- Fin pack of an R32 condenser that sheds about 2.3 kW: 1.76 kW of cooling plus 0.52 kW from the compressor (estimates).
- Five equal packs fill the 375 mm between two end plates.
- Tubes: 7.0 mm copper, pushed in by hand, then expanded to 7.3 mm. Two staggered rows of 12, 21 mm apart in a row, rows 12.7 mm apart.
- Datums: the sump's floor and the rear of the fan. The lowest tubes are 30 mm up in the front row and 40.5 mm in the rear one; the front row lies 16.4 mm behind the fan.
- Room: 38 mm behind the fan, 281 mm high.
- Water stands 7 mm deep in the sump, and the fan throws it on the coil.
- Needed: 1500 packs a year.

Heat passes from tube to air through thin plates, so the aim is much surface in a shallow space. Each fin is 0.15 mm aluminium, 278 mm high and 25.4 mm deep, which is two row pitches. A pack has 60 of them.

The fins are punched from strip. Each hole is drawn into a collar that reaches the next fin, so the collars set the 1.25 mm pitch without spacers and give the tube a wide contact.

Outside its collars, one fin has about 5745 mm² a side. Over the coil's 300 fins that makes 2 x 300 x 5745 mm² = 3.4 m².

The collars' bore is 7.3 mm. A 7.0 mm tube slides in with 0.3 mm of play, and expanding it closes the gap.

The foot is 2 mm above the sump's floor, so the lowest 5 mm stand in water. I therefore buy the strip coated with black epoxy on both sides. The rear edge is rippled by 1.6 mm.

The part in CadQuery (millimetres):

```python
"""Condenser fins.

The part's origin is the front of a fin's foot, 10 mm behind the fan and 2 mm above the sump's floor;
x runs to the rear, y up and z along the tubes. The constants CONDENSER_X, CONDENSER_Z and TUBE_Z count from elsewhere:
there the rear of the fan is at x = 377, and the sump's floor at z = 166.
"""

import cadquery as cq

COLLAR_BORE = 7.3
TUBE_PITCH, ROW_PITCH = 21, 12.7
TUBE_Z = 196
HIGH_TUBE_Z = TUBE_Z + TUBE_PITCH / 2
COIL_DEPTH = 2 * ROW_PITCH
FIN, FIN_PITCH = 0.15, 1.25
FIN_RIPPLE, FIN_RIB = 1.6, 6  # depth of the teeth along the rear edge, and height of their steep side
CONDENSER_X, CONDENSER_Z = 387, (168, 446)
CONDENSER_LENGTH, CONDENSER_TUBES, CONDENSER_STACKS = 375, 12, 5
CONDENSER_ROWS = ((CONDENSER_X + ROW_PITCH / 2, TUBE_Z), (CONDENSER_X + 1.5 * ROW_PITCH, HIGH_TUBE_Z))  # lowest tube of each row


def coil_tubes(rows, count):
    return [(x, z + k * TUBE_PITCH) for x, z in rows for k in range(count)]


def fin_stack(outline, tubes, length):
    """Plate fins as the press stacks them along z; the collar at each hole reaches the next fin. Several stacks make a coil."""
    fin = (
        cq.Workplane("XY")
        .polyline(outline)
        .close()
        .extrude(FIN)
        .pushPoints(tubes)
        .circle(COLLAR_BORE / 2 + FIN)
        .extrude(FIN_PITCH)
        .pushPoints(tubes)
        .circle(COLLAR_BORE / 2)
        .cutBlind(FIN_PITCH)
    )
    plate = fin.solids().val()
    first, *others = (plate.moved(cq.Location((0, 0, k * FIN_PITCH))) for k in range(round(length / FIN_PITCH)))
    return cq.Workplane(obj=first.fuse(*others, glue=True).clean())


def condenser_fin():
    """Outline, tubes and length of a stack; the teeth of its edge run across the coil's face as ribs, one behind each tube of the rear row."""
    (low, high), trough = CONDENSER_Z, COIL_DEPTH - FIN_RIPPLE
    levels = [HIGH_TUBE_Z + k * TUBE_PITCH - low for k in range(CONDENSER_TUBES)]
    teeth = [point for z in levels for point in ((COIL_DEPTH, z - FIN_RIB / 2), (trough, z + FIN_RIB / 2))]
    outline = [(0, 0), (trough, 0), *teeth, (trough, high - low), (0, high - low)]
    tubes = [(x - CONDENSER_X, z - low) for x, z in coil_tubes(CONDENSER_ROWS, CONDENSER_TUBES)]
    return outline, tubes, CONDENSER_LENGTH / CONDENSER_STACKS


result = fin_stack(*condenser_fin())
```
